Needed: the first reduction after the motor of a small toy, 200,000 a year. It takes the motor's pinion and drives the next wheel. All heights in mm from the boss on which it rests.
- Axle: fixed steel pin, 1 mm.
- Above: a fixed face at 3.45, with a ring groove 1.6 wide and 0.35 deep at 2.6 radius.
- Motor pinion: acetal, 8 teeth, module 0.4, 20°, tip radius 2.08, axis 6.92 away, from 2.1 to 3.5.
- Next wheel: acetal, 28 teeth, same module, tip radius 6.06, axis 7.32 away, from 0.35 to 1.55. This part is lowered into mesh with it.
- Post: fixed, 2.7 across, on the next wheel's axis, from 1.7 upward.
- Ratios: 3.25:1 in, 3.5:1 out.
- Speed 4,600 rpm, both ways; 2.9 mN m when the motor stalls. Greased.

Both neighbours are acetal, so this gear is nylon: unlike plastics wear each other less at 4,600 rpm. Wheel and pinion are moulded in one piece, which keeps them concentric and carries the torque without a joint.

The ratios give a 26-tooth wheel above an 8-tooth pinion. The pinion's teeth are shifted outward, which thickens their roots and suits the 7.32 mm centres. At stall they carry 2.9 / 1.6 = 1.8 N. Their lower ends are chamfered by 0.3 mm, so that they find the next wheel as the gear is lowered.

The wheel is 1.2 mm thick and starts at 2.1 mm, 0.55 mm above the next wheel. Its 5.66 mm tip radius passes the post with 0.3 mm to spare. The bore has only 0.05 mm of play, to hold such small teeth in mesh. End play is 0.15 mm. The gate's mark sits in a dimple on top and runs round under the groove.

The part in CadQuery (millimetres):

```python
"""First gear. Heights count from the toy's own zero: the boss on which the gear rests, the brief's datum, is at z = 21.2."""

import math
import cadquery as cq


def sin(angle):
    return math.sin(math.radians(angle))


def cos(angle):
    return math.cos(math.radians(angle))


def tan(angle):
    return math.tan(math.radians(angle))


def polar(centre, radius, angle):
    return (centre[0] + radius * cos(angle), centre[1] + radius * sin(angle))


wall = 1.2
play = 0.2                    # running clearance of mouldings
close_play = 0.15             # the gear's end play, under the fixed face above it
lead_in = 0.3
gate_dimple = (1.2, 0.1)      # across and deep: it sinks a gate's mark under a running face
belly = 14.5
floor_top = belly + wall
gear_z, gear_face = floor_top + play, 2.2
gear_top = gear_z + gear_face
plate_z = gear_top + play
plate_top = plate_z + wall
fine_pin_d = 1
module, pressure_angle, backlash = 0.4, 20, 0.1
addendum, dedendum, pinion_shift = 1.15, 1.4, 0.3       # long teeth, which stay in mesh when the bearings' play is taken up
fine_play = 0.05              # in the bearings of the two fast stages
pinion_teeth = 8
first_teeth = 26
fork_z, fork_height = plate_top + play, 1.6
fork_top = fork_z + fork_height
wheel_face, wheel_gap, pinion_gap = 1.2, 0.25, 0.55      # the last: from the second wheel up to the motor's pinion
second_wheel_z = fork_top + wheel_gap
second_wheel_top = second_wheel_z + wheel_face
first_wheel_z = second_wheel_top + pinion_gap
first_pinion_z = fork_top - 0.1
well_z = first_wheel_z + wheel_face + close_play
web_gate_r = 2.6


def turned(profile):
    """A profile of (radius, height) revolved about the gear's axis."""
    return cq.Workplane("XZ").polyline(profile).close().revolve(360, (0, 0, 0), (0, 1, 0))


def tip_radius(count, shift=0.0):
    return module * count / 2 + module * (1 + 0.7 * shift if shift else addendum)


def teeth(count, z, shift=0.0):
    """An involute wheel's outline at height z, with a tooth on +x."""
    pitch_r = module * count / 2
    base_r, root_r, tip_r = pitch_r * cos(pressure_angle), pitch_r - module * (dedendum - shift), tip_radius(count, shift)
    thickness = module * (math.pi / 2 + 2 * shift * tan(pressure_angle)) - backlash / 2

    def involute(r):
        slope = math.acos(min(base_r / r, 1))
        return math.tan(slope) - slope

    def flank(r, way, at):
        return polar((0, 0), r, at + way * math.degrees(thickness / (2 * pitch_r) + involute(pitch_r) - involute(r)))

    middle_r, step = (base_r + tip_r) / 2, 360 / count
    outline = cq.Workplane("XY", origin=(0, 0, z)).moveTo(*flank(root_r, -1, 0))
    for at in (k * step for k in range(count)):
        outline = (
            outline.lineTo(*flank(base_r, -1, at))
            .threePointArc(flank(middle_r, -1, at), flank(tip_r, -1, at))
            .lineTo(*flank(tip_r, 1, at))
            .threePointArc(flank(middle_r, 1, at), flank(base_r, 1, at))
            .lineTo(*flank(root_r, 1, at))
            .lineTo(*flank(root_r, -1, at + step))
        )
    return outline.close()


def wheel(count, start, end, shift=0.0, entry=lead_in):
    """entry chamfers the lower ends of the teeth, so that they find their mesh as the wheel is lowered."""
    body = teeth(count, start, shift).extrude(end - start)
    if entry:
        r = tip_radius(count, shift)
        body = body.cut(turned([(r - entry, start), (r + 0.1, start), (r + 0.1, start + entry + 0.1)]))
    return body


gear = wheel(pinion_teeth, first_pinion_z, first_wheel_z, pinion_shift)
gear = gear.union(wheel(first_teeth, first_wheel_z, first_wheel_z + wheel_face, entry=0))

# the bore, with a chamfered mouth
bore_r, mouth = (fine_pin_d + fine_play) / 2, 0.1
gear = gear.cut(turned([
    (0, first_pinion_z),
    (bore_r + mouth, first_pinion_z),
    (bore_r, first_pinion_z + mouth),
    (bore_r, well_z),
    (0, well_z),
]))

# the gate's dimple
gear = gear.cut(
    cq.Workplane("XY", origin=(web_gate_r, 0, first_wheel_z + wheel_face))
    .circle(gate_dimple[0] / 2)
    .extrude(-gate_dimple[1])
)

result = gear
```
